This screw drives a gear puller: it pushes on the end of a shaft while the tool's body climbs along it.

- Body: M24 x 3 inner thread, 38 mm long, with a 21 mm bore. The screw must travel 200 mm through it, stop by itself at the forward end, and come out backwards.
- Tip, measured from the screw's front face: a 12 mm hardened ball with its centre 2 mm behind the face. It must turn in grease and never drop out.
- Shaft ends: DIN 332 centres. The ball serves those up to 10.6 mm across. In threaded ones up to M16, whose 60° cone starts at 17 mm, the screw itself must centre.
- Drive: 24 or 27 mm hexagon socket, up to 175 N m.
- Thrust: 50 kN, several times a week.
- Oily, sometimes damp.
- Quantity: 3,000 a year.

I turn the screw from 27 mm hexagon bar in 42CrMo4, so the head needs no milling. A 24 mm bar would barely clean up under an M24 thread.

The thread's root is 20.2 mm: 50 kN gives 157 MPa in compression, and 175 N m gives 109 MPa in shear. Under the head it is 272 mm long. That covers 208 mm of travel, the 38 mm body, the nose and an 11 mm plain neck, where the thread runs out and stops the screw.

The nose is 20 mm across, so it passes the 21 mm bore and still exceeds the M16 centre's 17. Its face is coned 15° and its rim 60°, to centre in the larger holes.

The ball lies in a cup of 6.34 mm radius and bears on it at about 45°. A 5 mm pocket behind holds grease. The lip is swaged in to 11.5 mm, which keeps the ball. Thread, head and cup are induction hardened; the lip stays soft for swaging. The whole screw is blackened.

The model, in CadQuery:

```python
"""Forcing screw."""

import cadquery as cq
from math import ceil, cos, radians, sin, sqrt, tan

BREAK = 0.5  # chamfer of machined edges
THREAD_D, PITCH = 24, 3
THREAD_PLAY = 0.15  # off the screw (6g) and onto the inner thread of the tool's body (6H): room for the hardening
CREST_D = THREAD_D - THREAD_PLAY
THREAD_H, ROOT_FLAT = 0.6134 * PITCH, PITCH / 6
SCREW_L = 292
HEAD_AF, HEAD_H, HEAD_TOP = 27, 20, 22  # the head is crowned down to a flat of HEAD_TOP
NECK_L = 11  # plain under the head: the end of the thread stops the screw
NOSE_D, NOSE_L = 20, 13
SHANK_L = SCREW_L - HEAD_H
THREAD_END = SHANK_L - NECK_L
LEAD_IN = (CREST_D - NOSE_D) / 2
BALL_D, BALL_OUT = 12, 4
BALL_Z = BALL_D / 2 - BALL_OUT
SEAT_D, SEAT_ANGLE = 12.2, 45  # the greased ball bears in a hardened cup, at this angle from the axis, and is free under a swaged lip
POCKET_D, POCKET_TIP, POCKET_POINT = 5, 12, 118  # behind the cup: it holds grease and clears the point of the lathe's centre
POCKET_L = POCKET_TIP - POCKET_D / 2 / tan(radians(POCKET_POINT / 2))
SEAT_R = BALL_D / 2 + (SEAT_D - BALL_D) / 2 / (1 - sin(radians(SEAT_ANGLE)))
SEAT_Z = BALL_Z - (SEAT_R - BALL_D / 2) * cos(radians(SEAT_ANGLE))
SEAT_END = SEAT_Z + sqrt(SEAT_R**2 - (SEAT_R - (SEAT_D - POCKET_D) / 2) ** 2)
MOUTH_R = sqrt((SEAT_D / 2) ** 2 - BALL_Z**2)
LIP_D, LIP_MOUTH = 13.2, 12.8  # the lip before swaging; the lathe's centre runs in its mouth
FACE_D, FACE_SLOPE, CENTRE_ANGLE = 19, 15, 60
FACE_Z = (FACE_D / 2 - MOUTH_R) * tan(radians(FACE_SLOPE))
RIM_Z = FACE_Z + (NOSE_D - FACE_D) / 2 / tan(radians(CENTRE_ANGLE / 2))
LIP_Z = (LIP_MOUTH - SEAT_D) / 2 / tan(radians(CENTRE_ANGLE / 2))


def hexagon(af, height, top=None):
    """A hexagon standing on z = 0, its corners chamfered 30 degrees at both ends; top is the diameter of its upper face."""
    low, high, cut = (af - BREAK) / 2, (top or af - BREAK) / 2, af / 2 * tan(radians(30))
    envelope = (
        cq.Workplane("XZ")
        .polyline([(0, 0), (low, 0), (low + af / 2, cut), (high + af / 2, height - cut), (high, height), (0, height)])
        .close()
        .revolve(360, (0, 0, 0), (0, 1, 0))
    )
    return cq.Workplane("XY").polygon(6, af / cos(radians(30))).extrude(height).intersect(envelope)


def groove(root, mouth, flat):
    """One right-hand turn of a 60 degree thread groove, between two radii."""
    wide = flat / 2 + abs(mouth - root) * tan(radians(30))
    helix = cq.Workplane(obj=cq.Wire.makeHelix(PITCH, PITCH, root))
    return (
        cq.Workplane("XZ")
        .polyline([(root, -flat / 2), (mouth, -wide), (mouth, wide), (root, flat / 2)])
        .close()
        .sweep(helix, isFrenet=True)
    )


swaged = True

turns = ceil((THREAD_END - NOSE_L) / PITCH) + 1
body = (
    cq.Workplane("XZ")
    .polyline([(FACE_D / 2, FACE_Z), (NOSE_D / 2, RIM_Z), (NOSE_D / 2, NOSE_L), (CREST_D / 2, NOSE_L + LEAD_IN),
               (CREST_D / 2, SHANK_L), (0, SHANK_L), (0, POCKET_TIP), (POCKET_D / 2, POCKET_L), (POCKET_D / 2, SEAT_END)])
    .radiusArc((SEAT_D / 2, SEAT_Z), SEAT_R)
)
if swaged:
    body = body.radiusArc((MOUTH_R, 0), SEAT_D / 2)
else:
    body = body.lineTo(SEAT_D / 2, LIP_Z).lineTo(LIP_MOUTH / 2, 0).lineTo(LIP_D / 2, 0)

screw = (
    body.close()
    .revolve(360, (0, 0, 0), (0, 1, 0))
    .union(hexagon(HEAD_AF, HEAD_H, HEAD_TOP).translate((0, 0, SHANK_L)))
)

turn = groove(CREST_D / 2 - THREAD_H, CREST_D / 2 + 0.1, ROOT_FLAT).val()
thread = cq.Workplane("XY").newObject(
    [turn.moved(cq.Location((0, 0, THREAD_END - n * PITCH))) for n in range(1, turns + 1)]
)

result = screw.cut(thread)
```
